At the front end of the crane's telescopic boom, the inner tube bears down on a round plastic pad, 56 mm across. The pad lies on the floor of the outer tube, 100 mm wide outside with 6 mm walls, and its spigot fills a 30 mm hole in that floor. The pad's centre is 45 mm behind the tube's end. The spigot is 5.5 mm long, so the underside is free.

At worst the pad presses down with 14 kN. Two upright plates run along under the tube, 82 mm apart inside and welded to it. Your piece goes between them and backs up the tube's floor. It sees weather and grease. Twenty a year.

First, does the floor need help? Between the tube's side walls it spans 88 mm, and 14 kN over a 56 mm pad bends it with about 210 N m. With the hole taken out, 70 mm of a 100 mm strip is left at 6 mm thick, and that gives some 500 MPa. S355 would yield.

So a second plate goes tight under it, 12 mm thick, laser-cut from S355 and welded to the tube and both uprights. It spans 82 mm and has no hole, because the spigot ends inside the tube's wall. With 189 N m on a 100 mm width it sees 79 MPa, even if it takes the whole load.

It is 82 mm wide to fill the gap and 100 mm long. It starts flush with the tube's end and runs 55 mm behind the pad's centre, so the pad is backed all round.

CAD program (FreeCAD, mm):

```python
"""Mouth plate. Backs the boom's wall under the puck that the inner boom bears on.

y is measured from the boom's pivot, 1200 behind the tube's end, and -y is forward; z runs up from the plate's underside."""

import FreeCAD as App
import Part
from FreeCAD import Vector

BOOM_MOUTH = -1200
KEEL_X = 41
BOOM_PUCK_Y = -1155

backing = Part.makeBox(2 * KEEL_X, BOOM_PUCK_Y + 55 - BOOM_MOUTH, 12, Vector(-KEEL_X, BOOM_MOUTH, 0))

result = backing
Part.show(result)
```
